Rear cover for a 26 mm square video camera on a racing quadcopter. It closes the case and clamps the sensor board. Datum: the optical axis, z forward, y up, in mm.

- The case's rear rim is at z -6.5, 26 square outside with 3 mm corners, and its opening is 23.2 square.
- The sensor board's rear face is at z -4.2 when it rests on the case's ribs. It must always be held tight there, whatever the moulding tolerances.
- Two 1.7 mm tapping screws, 10 long with 3.2 mm heads, enter from behind at (0, ±9), pass the board and bite in the case.
- A socket on the board, 7 wide and 3.4 high, centred at (0, -4), reaches back to z -9.7 and must stay accessible.
- When the camera tilts, its lower rear edge swings close to a deck: nothing but screws and socket may pass z -9.
- Knocks, damp air. 2,000 a year.

Clamping the board comes first. Two 4 mm bosses round the screws reach forward to the board at z -4.2, while the plate itself sits at z -6.7, 0.2 mm short of the case rim. The screws therefore load the board before the rim can touch.

The cover is moulded in ABS, which takes knocks and lets lip, bosses and holes come out of the tool finished. All of them face forward, so a plain two-plate mould parted at the inner face is enough, with 1.5 degrees of draft on the outer edge.

The plate is 1.4 mm thick and ends at z -8.1, inside the swing limit. A lip 22.9 mm square and 1 mm thick enters the case by 1 mm, with 0.15 mm of play each side, and centres the cover. Screw holes are 2 mm, free on the 1.7 mm screws. The socket's window is 7.6 × 4 mm, 0.3 mm clear all round.

CAD program (CadQuery, mm):

```python
"""Camera back."""

import cadquery as cq

CASE = 26
CASE_R = 3
CASE_WALL = 1.4
CASE_REAR = -6.5
DRAFT = 1.5
SENSOR_T = 1.2
SENSOR_Z = -3
CASE_SCREW_Y = 9
BACK_T = 1.4
BACK_Z = CASE_REAR - 0.2  # the back stands off the case, so that its screws always clamp the sensor board
CAMERA_SOCKET = (7, 3.4, 5.5)
CAMERA_SOCKET_Y = -4

plane = cq.Workplane("XY", origin=(0, 0, BACK_Z))
screws = [(0, CASE_SCREW_Y), (0, -CASE_SCREW_Y)]

outline = cq.Sketch().rect(CASE, CASE).vertices().fillet(CASE_R)
back = (
    cq.Workplane("YX", origin=(0, 0, BACK_Z))  # faces down, so the draft narrows to the rear
    .placeSketch(outline)
    .extrude(BACK_T, taper=DRAFT)
)

# lip that centres it in the case
lip = CASE - 2 * CASE_WALL - 0.3
rim = plane.rect(lip, lip).extrude(1.2).edges("|Z").fillet(CASE_R - CASE_WALL)
rim = rim.cut(plane.rect(lip - 2, lip - 2).extrude(1.2).edges("|Z").fillet(0.6))

# presses the sensor board on its ribs
posts = plane.pushPoints(screws).circle(2).extrude(SENSOR_Z - SENSOR_T - BACK_Z)

back = (
    back.union(rim)
    .union(posts)
    .cut(plane.pushPoints(screws).circle(1).extrude(5, both=True))
    .cut(
        plane.center(0, CAMERA_SOCKET_Y)
        .rect(CAMERA_SOCKET[0] + 0.6, CAMERA_SOCKET[1] + 0.6)
        .extrude(5, both=True)
    )
)

result = back
```
